The tail half of a camera drone's body cover keeps rain off the electronics and carries the battery lid's hinge; 20 are needed a year. Measured from the aircraft's centre (x left, y aft, z up), it meets the front cover at y = 20, where that has 3 mm pegs at x = ±145, z = -30; it lets a 45 mm tail tube out at y = 275, takes a belly cover at z = -70 with M3 screws at (±91, 80), a 16 mm button in the left flank at y = 60, a 16 mm socket underneath at y = 178 and 6 mm antenna studs at (±123, 70, -62) that lean outward 38° from straight down, and spans a 10 mm leg hoop at y = 108 that rises 3.5 mm on landing. The lid's 24 mm wide knuckle turns on a 4 mm pin at y = 190, z = 56 and must stop at 120°, where a hand may push the lid with 41 N, 260 mm from the pin.

The lid sets the hardest load: 41 N x 260 mm = 10.7 N m. Two ears hold the pin, and a bar between them, 10 mm thick, meets the knuckle's flat back about 11 mm from the axis, so it sees nearly 1 kN. The wall under the ears is therefore 3.5 mm thick; most of the skin needs only 1.2 mm.

At 20 a year no mould pays, and the flanges turned inward would lock in one. Sintered PA12 builds them with the skin. The joint flange is 1.4 mm thick. One peg enters a round hole and the other a slot with 1.4 mm of play each way, because the widths of printed halves scatter. Button and socket sit on flat pads 3 mm thick, the antennas on bosses of 6 mm. The notch leaves 5 mm above the hoop, more than it rises. The hinge hole is drilled to 4.1 mm after printing.

CAD program (FreeCAD, mm):

```python
"""Rear shell."""

import math
import FreeCAD as App
import Part
from FreeCAD import Vector

ARMS = {"right": 210, "left": 330, "tail": 90}  # bearing of each arm
SEAM = 275  # where each arm begins
COLLAR = 26  # length of the fold socket, between shoulder and arm
SHOULDER = {"right": SEAM - COLLAR, "left": SEAM - COLLAR, "tail": SEAM}
GAP = 0.3
FIT = 0.2
UP = (0, 0, 1)
DOWN = (0, 0, -1)
OUT = (1, 0, 0)
EGG_CENTRE = (0, -13, -6)
EGG_HALF_WIDTH, EGG_NOSE, EGG_ABOVE = 153, 198, 104
EGG_TAIL, EGG_BELOW = 225, 85
EGG_FULL, BELLY_FULL = 2.2, 2.6  # 2 would be an ellipse
BLEND_EGG, BLEND_ARM = 105, 48  # how far the shoulders' blend reaches from the egg and from the arm
ROOT_R = 25
SKIN_RINGS, SKIN_POINTS = 12, 14
WALL, FLANGE_W, FLANGE_T, END_WALL = 1.2, 7, 1.4, 3
SHELL_SPLIT = 20
BELLY_SPLIT = -70
PEG_D, PEG_L, PEG_DEEP, PEG_Z = 3, 3, 5, -30  # a peg in each flank locates the shells on each other
PEG_SLOT, PEG_LUG = 2.4, 6.4  # one stands in a round hole; the other may move so far in a slot, as the shells' widths scatter
PAN_SCREWS = [(side * 91, 80) for side in (-1, 1)]
PAN_BOSS = 9
PAN_BOSS_H = 6
INSERT_D = 4
PORTS = {"button": ((0, 60, -8), OUT), "payload": ((0, 178, 0), DOWN)}  # each lies where this line leaves the skin
PORT_D = 16
PORT_PAD = 26
PORT_T = 3
HATCH_SEAM = [(-83, 120), (-33, 15), (120, 15), (230, 80)]  # y, z
HATCH_ROUND = 65
HATCH_AXIS, HATCH_OPEN = (190, 56), 120  # y, z of the hinge; degrees to its stop, which keeps the lid well above the tail rotor
KNUCKLE_R = 4.5
KNUCKLE_W = 24
EARS_W = 40
HATCH_HOLE = 4.1
KNUCKLE_BACK, STOP_BAR = 81, (8, 14, 10)  # bearing of the knuckle's flat back; the bar that it meets: from, to and thickness
EAR_FOOT, EAR_DEEP, EAR_PATCH, EAR_WALL = 26, 26, (42, 40), 3.5  # the ears' foot, behind and under the hinge; half axes and wall of the shell's patch there
SPAR_D = 45
KEEL_Y = -6
KEEL_X = 57
HOOP_Y = 114
TUBE_D = 10
HOOP_Z, HOOP_FLAT, HOOP_KNEE_R, HOOP_KNEE = -54, 64, 40, 22  # the part inside the belly
HOOP_LIFT = 5  # room over each hoop in the shells' notches, into which it springs on landing
CLAMP_L = 28
CLAMP_W = 14
ANTENNA_FEET = [((side * 123, 70, -62), (side * 62, 0, -79)) for side in (-1, 1)]  # foot, way
ANTENNA_GRIP = 6


def polar(radius, degrees, about=(0, 0)):
    return about[0] + radius * math.cos(math.radians(degrees)), about[1] + radius * math.sin(math.radians(degrees))


def span(x, y, z):
    """A box between limits."""
    return Part.makeBox(x[1] - x[0], y[1] - y[0], z[1] - z[0], Vector(x[0], y[0], z[0]))


def rod(d, at, way, start, end):
    """A cylinder along way, between two distances from at."""
    way = Vector(way).normalize()
    return Part.makeCylinder(d / 2, end - start, Vector(at) + way * start, way)


def slot(a, b, width, depth):
    """A slot between the centres of its round ends, extruded by the vector depth."""
    along = (b - a).normalize() * (width / 2)
    across = depth.cross(along).normalize() * (width / 2)
    edges = [
        Part.LineSegment(a + across, b + across),
        Part.Arc(b + across, b + along, b - across),
        Part.LineSegment(b - across, a - across),
        Part.Arc(a - across, a - along, a + across),
    ]
    return Part.Face(Part.Wire([e.toShape() for e in edges])).extrude(depth)


def swell(x, y, z):
    """Above zero inside the body: the egg and the arm roots, each with the reach of its blend."""
    dx, dy, dz = x - EGG_CENTRE[0], y - EGG_CENTRE[1], z - EGG_CENTRE[2]
    full, high = (EGG_FULL, EGG_ABOVE) if dz > 0 else (BELLY_FULL, EGG_BELOW)
    plan = abs(dx / EGG_HALF_WIDTH) ** EGG_FULL + abs(dy / (EGG_TAIL if dy > 0 else EGG_NOSE)) ** EGG_FULL
    share = (plan ** (full / EGG_FULL) + abs(dz / high) ** full) ** (1 / full)
    total = max(1 - math.hypot(dx, dy, dz) * (1 - 1 / share) / BLEND_EGG, 0) ** 3
    for bearing in ARMS.values():
        c, s = polar(1, bearing)
        total += max(1 - (math.hypot(y * c - x * s, z, min(x * c + y * s, 0)) - ROOT_R) / BLEND_ARM, 0) ** 3
    return total - 1


def on_skin(start, way):
    """Where a line from inside leaves the body, and the normal there."""
    start, way, inside, outside = Vector(start), Vector(way), 0, SEAM
    for _ in range(36):
        middle = (inside + outside) / 2
        inside, outside = (middle, outside) if swell(*(start + way * middle)) > 0 else (inside, middle)
    point = start + way * inside
    slope = [swell(*(point - e)) - swell(*(point + e)) for e in (Vector(0.1, 0, 0), Vector(0, 0.1, 0), Vector(0, 0, 0.1))]
    return point, Vector(*slope).normalize()


def station(arm, ring, step):
    """A point of the skin and its normal. Ring 0 borders on the neighbouring shoulders, the last is the arm's round root."""
    c, s = polar(1, ARMS[arm])
    x_dir, y_dir, along = Vector(c, s, 0), Vector(-s, c, 0), ring / SKIN_RINGS
    up, across = polar(1, 180 * step / SKIN_POINTS)
    start, out = x_dir * (SHOULDER[arm] * along), y_dir * across + Vector(0, 0, up)
    if ring == SKIN_RINGS:
        return start + out * ROOT_R, out
    return on_skin(start, (out + x_dir * (abs(across) * math.tan(math.radians(30)) * (1 - along**2))).normalize())


def spline(points):
    curve = Part.BSplineCurve()
    curve.interpolate(Points=points, Parameters=[float(i) for i in range(len(points))])
    return curve.toShape()


def skin(depth=0):
    """The body as one solid, depth under its outer face: three lofts, each from the crown and keel lines out to one arm."""
    faces = []
    for arm in ARMS:
        rings = []
        for ring in range(SKIN_RINGS + 1):
            points = [p - n * depth for p, n in (station(arm, ring, step) for step in range(2 * SKIN_POINTS + 1))]
            rings.append(Part.Wire([spline(points[:SKIN_POINTS + 1]), spline(points[SKIN_POINTS:])]))
        faces += [*Part.makeLoft(rings, False, False, False, 8).Faces, Part.Face(rings[-1])]
    sewn = Part.Compound(faces)
    sewn.sewShape(1e-5)
    solid = Part.Solid(sewn.Shells[0])
    if not solid.isValid():
        solid.fix(1e-7, 1e-7, 1e-7)
    return solid


def hatch_zone(inset=0):
    """All that lies above the hatch's seam, by inset or more."""
    seam = [Vector(-200, y, z) for y, z in (*HATCH_SEAM, (HATCH_SEAM[-1][0], HATCH_SEAM[0][1]))]
    corners = []
    for i, point in enumerate(seam):
        back = (seam[i - 1] - point).normalize()
        ahead = (seam[(i + 1) % len(seam)] - point).normalize()
        corners.append(point + (back + ahead) * (inset / back.cross(ahead).Length))
    zone = Part.Face(Part.makePolygon(corners + corners[:1])).extrude(Vector(400, 0, 0))
    low = [e for e in zone.Edges if e.Length > 399 and e.CenterOfMass.z < HATCH_SEAM[1][1] + 15]
    return zone.makeFillet(HATCH_ROUND - inset, low)


def slab(y=(-300, 300), z=(-150, 150)):
    return span((-300, 300), y, z)


PEG_X = on_skin((0, SHELL_SPLIT, PEG_Z), OUT)[0].x - PEG_DEEP
PEGS = [Vector(-PEG_X, SHELL_SPLIT, PEG_Z), Vector(PEG_X, SHELL_SPLIT, PEG_Z)]
PORT_SEATS = [(at + normal * GAP, normal) for at, normal in (on_skin(*line) for line in PORTS.values())]


def hollow_room():
    """The room inside the shell, which leaves a return flange along every seam."""
    # inside the belly's flanges
    mouth = Part.makePlane(600, 600, Vector(-300, -300, BELLY_SPLIT)).common(skin(FLANGE_W - 1)).Faces[0]
    mouth = mouth.translated(Vector(0, 0, -FLANGE_W)).extrude(Vector(0, 0, 2 * FLANGE_W))
    room = skin(WALL)
    for solid in (
        rod(80, (0, 0, 0), (0, 1, 0), SHOULDER["tail"] - END_WALL, SHOULDER["tail"] + 5),  # end wall of the shoulder
        hatch_zone(-FLANGE_T).cut(skin(FLANGE_W)),
        slab(z=(BELLY_SPLIT - FLANGE_T - GAP, BELLY_SPLIT + FLANGE_T)).cut(mouth),
        slab(y=(SHELL_SPLIT - FLANGE_T, SHELL_SPLIT + FLANGE_T), z=(BELLY_SPLIT + 0.5, HATCH_SEAM[1][1] - 0.5)).cut(skin(FLANGE_W - 1)),
    ):
        room = room.cut(solid)
    return room


def shell_openings(hoop_y):
    """The shell's bosses for antennas and belly pan, and what cuts their holes, the spar's hole and the leg notches."""
    cutters = [rod(SPAR_D + 2 * FIT, (0, 0, 0), (0, 1, 0), SHOULDER["tail"] - 10, SHOULDER["tail"] + 10)]
    bent = polar(HOOP_KNEE_R, 90 - HOOP_KNEE, (HOOP_FLAT, HOOP_Z - HOOP_KNEE_R))
    x, z = polar(TUBE_D / 2 + HOOP_LIFT, 90 - HOOP_KNEE, bent)
    far = polar(60, -HOOP_KNEE, (x, z))
    outline = [(-x, z), (-far[0], far[1]), (-far[0], -100), (far[0], -100), far, (x, z), (-x, z)]
    half = TUBE_D / 2 + 1
    notch = Part.Face(Part.makePolygon([Vector(px, hoop_y - half, pz) for px, pz in outline]))
    cutters.append(notch.extrude(Vector(0, 2 * half, 0)))
    cutters += [span((x - CLAMP_W / 2 - 1, x + CLAMP_W / 2 + 1), (hoop_y - CLAMP_L / 2 - 1, hoop_y + CLAMP_L / 2 + 1), (-100, -50)) for x in (-KEEL_X, KEEL_X)]
    for at, way in ANTENNA_FEET:
        cutters += [rod(6 + 2 * FIT, at, way, -10, 5), rod(12.4, at, way, 0, 10), rod(14.6, at, way, -ANTENNA_GRIP - 6, -ANTENNA_GRIP)]
    inner = skin(WALL / 2)
    lugs = [slot(Vector(x, y, BELLY_SPLIT), Vector(1.5 * x, y, BELLY_SPLIT), PAN_BOSS, Vector(0, 0, PAN_BOSS_H)).common(inner) for x, y in PAN_SCREWS]
    cutters += [rod(INSERT_D, (x, y, BELLY_SPLIT), UP, 0, PAN_BOSS_H) for x, y in PAN_SCREWS]
    return [*lugs, *(rod(15, at, way, -ANTENNA_GRIP, 0) for at, way in ANTENNA_FEET)], cutters


def peg_slot(peg, width, depth):
    """A slot along X round a peg, from the joint backwards."""
    half = Vector(PEG_SLOT / 2, 0, 0)
    return slot(peg - half, peg + half, width, Vector(0, depth, 0))


def knuckle_back(along, off=0, turn=0):
    """A point of the flat back of the hatch's knuckle, or so far off it, with the hatch opened by turn."""
    return polar(along, KNUCKLE_BACK + 90 - turn, polar(KNUCKLE_R + off, KNUCKLE_BACK - turn, HATCH_AXIS))


def hinge_patch(half_axes, wall):
    """A thicker wall under the skin, within an ellipse round the hatch's hinge."""
    ellipse = Part.Ellipse(Vector(0, HATCH_AXIS[0], 0), *half_axes).toShape(-math.pi / 2, 3 * math.pi / 2)
    patch = Part.Face(Part.Wire([ellipse])).extrude(Vector(0, 0, EGG_ABOVE))
    return patch.common(skin(WALL / 2)).cut(skin(wall))


bosses, cutters = shell_openings(KEEL_Y + HOOP_Y)
(y, z), (near, far, thick) = HATCH_AXIS, STOP_BAR
bar = [knuckle_back(along, off, HATCH_OPEN) for along, off in ((near, thick), (far, thick), (far, 0), (near, 0))]

# two ears, and across them the bar on which the open hatch rests
outline = [(y - KNUCKLE_R, z), (y - KNUCKLE_R, z - 14), (y + EAR_FOOT, z - EAR_DEEP), *bar[1:3], polar(KNUCKLE_R, 100, HATCH_AXIS)]
outline = [Vector(0, *p) for p in outline]
knuckle = Part.Arc(outline[-1], Vector(0, *polar(KNUCKLE_R, 140, HATCH_AXIS)), outline[0]).toShape()
ear = Part.Face(Part.Wire([*Part.makePolygon(outline).Edges, knuckle]))
inside = KNUCKLE_W / 2 + GAP
ears = [ear.translated(Vector(x, 0, 0)).extrude(Vector(EARS_W / 2 - inside, 0, 0)) for x in (-EARS_W / 2, inside)]
stop = Part.Face(Part.makePolygon([Vector(-EARS_W / 2, *p) for p in bar + bar[:1]])).extrude(Vector(EARS_W, 0, 0))
hinge = stop.fuse(ears).removeSplitter().cut(skin(WALL + 2))

shell = skin().common(slab(y=(SHELL_SPLIT, 300), z=(BELLY_SPLIT, 150)))
shell = shell.cut(hollow_room()).cut(hatch_zone())
for solid in (
    hinge_patch(EAR_PATCH, EAR_WALL).cut(hatch_zone(-FLANGE_T / 2)),
    hinge,
    *bosses,
    *(rod(PORT_PAD, *seat, -PORT_T, 0) for seat in PORT_SEATS),
    *(peg_slot(peg, PEG_LUG, FLANGE_T) for peg in PEGS),  # they widen the shell's flange round the pegs
):
    shell = shell.fuse(solid)
cutters += [rod(PORT_D + FIT, *seat, -PORT_T, 0) for seat in PORT_SEATS]
cutters.append(rod(PEG_D + 2 * FIT, PEGS[0], (0, 1, 0), 0, PEG_L + 1))
cutters.append(peg_slot(PEGS[1], PEG_D + 2 * FIT, PEG_L + 1))
cutters.append(rod(HATCH_HOLE, (0, y, z), (1, 0, 0), -EARS_W, EARS_W))
for solid in cutters:
    shell = shell.cut(solid)

result = shell.removeSplitter()
Part.show(result)
```
